- It passes the push of a spring stack to a folding arm's root, and must not turn with it.
- Seat: a slot with round ends, 8.2 mm wide, end centres 4 mm apart, in hard-anodised aluminium. The coat takes up a little of that width.
- A 4 mm pivot screw (shank 3.96 mm) runs through one of the end centres. The washer also locates that screw sideways.
- Springs 8 mm across press with 965 N on one face. The other rubs on hard-anodised aluminium as the arm swings 118° by hand.
- Thickness available: 3.5 mm.
- Dust and damp; no regular greasing.
- 1,600 a year.

A round washer would turn with the arm and work the pivot screw loose. This one follows the slot: 8.1 mm wide with round ends, 12.1 mm long. Its tail stops it turning. The 0.1 mm of play keeps it free to slide after the slot is coated, so the spring force reaches the arm.

Brass C360 runs against hard-anodised aluminium without seizing, resists damp and cuts cleanly. The outline is milled and the hole reamed in the same set-up, which keeps the 4 mm bore true to the flanks that locate it.

At 3 mm thick it fits the space and gives the screw a useful length of bearing. The 8 mm springs are covered by the round end around the hole. The friction face has a 0.2 mm chamfer, so that its edge doesn't scrape the coating. On the spring side the hole has a small lead-in for the screw.

The part in CadQuery (millimetres):

```python
"""Thrust washer. Its friction face lies at z = 0."""

import cadquery as cq

EDGE_BREAK = 0.3
FINE_BREAK = 0.2
PIVOT_D = 4
NOTCH_W = 8.2
WASHER_PLAY = 0.1                # across its slot, with room for the slot's hard anodise
WASHER_W, WASHER_TAIL, WASHER_T = NOTCH_W - WASHER_PLAY, 4, 3           # it slides in its slot, cannot turn, and carries the pivot screw


def keyed_outline(width):
    """The thrust washer or its slot, about the pivot."""
    return (
        cq.Workplane("XY")
        .center(0, -WASHER_TAIL / 2)
        .slot2D(WASHER_TAIL + width, width, 90)
    )


result = (
    keyed_outline(WASHER_W)
    .extrude(WASHER_T)
    .faces("<Z")
    .edges()
    .chamfer(FINE_BREAK)
    .faces(">Z")
    .workplane(origin=(0, 0, 0))
    .cskHole(PIVOT_D, PIVOT_D + 2 * EDGE_BREAK, 90)
)
```
